Twenty-six of these, 25 mm apart, form the floor and long sides of a wire basket under a grooming table; that makes 520,000 a year. The basket's rim is 4 mm wire, its two long sides 368 mm apart between centres. Four lengthwise wires, 42 and 126 mm either side of the middle, support the floor from below, with their tops 28.8 mm under the rim's centre line. Each piece is to be welded to all four and to the inside of the rim on both sides. A full bottle of 1 kg may stand on three of them, midway between supports. Wet bottles and shampoo are normal.

The count is high and the load small, so this wants to be one thin wire with two bends, made on a wire bender. Low-carbon steel welds well by resistance, and the finished basket is powder coated.

A third of the bottle, 3.3 N, in the middle of an 84 mm span gives 69 N mm. In 2.2 mm wire that is 66 MPa, well under a yield of 355 MPa.

The floor lies on the four lengthwise wires, and both sides lean outward by 18° to cross the inside of the rim. At each crossing the centre lines are set 0.3 mm closer than touching, which is the depth that the weld sinks. The ends run only 1 mm past the rim's contact, so they finish about level with its top and leave little to scratch a hand. The bends have a centre-line radius of 2.75 mm, which keeps the floor nearly full width.

CAD program (CadQuery, mm):

```python
"""Cross wire."""

from math import cos, radians, sin, tan
import cadquery as cq

RIM_D = 4
CROSS_D = 2.2
RIM_Y = 184
BASKET_DEPTH = 28
SIDE_SLOPE = 18
SET_DOWN = 0.3


def basket_path(rim, d, depth, angle):
    """A wire that runs along the floor and up both sloping sides, where it crosses the inside of the rim."""
    slope, off = radians(angle), (RIM_D + d) / 2 - SET_DOWN
    x, z = rim - off * cos(slope) + sin(slope), off * sin(slope) + cos(slope)
    corner = x - (z + depth) * tan(slope)
    # distance from each corner to the ends of its bend
    t = 1.25 * d * tan(radians(90 - angle) / 2)
    bend_x, bend_z = corner + t * sin(slope), -depth + t * cos(slope)
    return (
        cq.Workplane("XZ")
        .moveTo(-x, z)
        .lineTo(-bend_x, bend_z)
        .tangentArcPoint((-corner + t, -depth), relative=False)
        .lineTo(corner - t, -depth)
        .tangentArcPoint((bend_x, bend_z), relative=False)
        .lineTo(x, z)
        .wire()
        .val()
    )


CROSS_PATH = basket_path(RIM_Y, CROSS_D, BASKET_DEPTH, SIDE_SLOPE)

result = (
    cq.Workplane(cq.Plane(origin=CROSS_PATH.startPoint(), normal=CROSS_PATH.tangentAt(0)))
    .circle(CROSS_D / 2)
    .sweep(CROSS_PATH)
)
```
